One end of a mobile robot cabinet is tied to the floor while it works, because the arm reaches out past the other end. This rail closes the floor frame at the tied end. 120 are needed a year.

- It fits between two long rails, inner faces 738 mm apart and 40 mm high, and is welded to them, level above and below.
- Two floor anchors press against the outer face through a 1 mm wall panel. Each is clamped by one M10 bolt, put in from outside, at mid-height and 250 mm from the rail's middle.
- Each bolt screws into a threaded sleeve, 16 mm across and 40 long, which is fitted from the inner side.
- A floor sheet is held to the underside by one M5 screw at the middle.
- Each anchor pulls down with up to 300 N.
- Nobody can reach the inner side once the panels are on.

A 40 x 40 box tube in S235, sawn to 738 mm, lies level with its neighbours. Each anchor pulls 119 mm from a welded end: 300 x 119 = 36 N m, about 10 MPa in this section. Bending is no concern.

The clamp matters more. Since nobody can hold a nut inside, the thread has to be fixed in the rail. The outer wall gets an 11 mm hole for the bolt, and the inner wall 16.5 mm, through which the sleeve slides until it meets the outer wall. It is then welded at the inner wall. The bolt squeezes anchor, panel and outer wall against the sleeve's end, so the tube can't collapse. Friction must hold 300 N, which takes some 2 kN of clamping at 0.15, little for an M10. I choose a 2 mm wall, as it takes both the clamp and the sleeve's weld.

One 7 mm hole underneath takes a rivet nut for the floor's screw.

CAD program (OpenSCAD, mm):

```openscad
// Far low rail.

$fn = 96;

CLEAR_10 = 11;
FRAME_Y = 409;  // half width
SECTION = 40;
SECTION_R = 4;
SECTION_WALL = 2;
INNER_Y = FRAME_Y - SECTION;
RIVET_NUT = 7;  // rivet nut: its hole
SLEEVE = 16;  // sleeve: its diameter
ANCHOR_Y = 250;
half_length = INNER_Y;
eps = 0.01;

module drilled(d, depth) {
    translate([0, 0, -depth])
        cylinder(d = d, h = depth + eps);
}

module rounded_square(size, r) {
    offset(r = r)
        square(size - 2 * r, center = true);
}

module box_section(size, wall) {
    difference() {
        rounded_square(size, SECTION_R);
        rounded_square(size - 2 * wall, SECTION_R - wall);
    }
}

// Place on one wall of a tube that lies along x
module wall_seat(side, along) {
    turn = side == "outer" ? 90 : side == "under" ? 180 : side == "inner" ? -90 : 0;
    rotate([turn, 0, 0])
        translate([along, 0, SECTION / 2])
            children();
}

difference() {
    rotate([90, 0, 90])
        linear_extrude(2 * half_length, center = true)
            box_section(SECTION, SECTION_WALL);

    wall_seat("under", 0)
        drilled(RIVET_NUT, SECTION_WALL + 1);

    for (way = [-1, 1]) {
        wall_seat("outer", way * ANCHOR_Y)
            drilled(CLEAR_10, SECTION_WALL + 1);
        wall_seat("inner", way * ANCHOR_Y)
            drilled(SLEEVE + 0.5, SECTION_WALL + 1);
    }
}
```
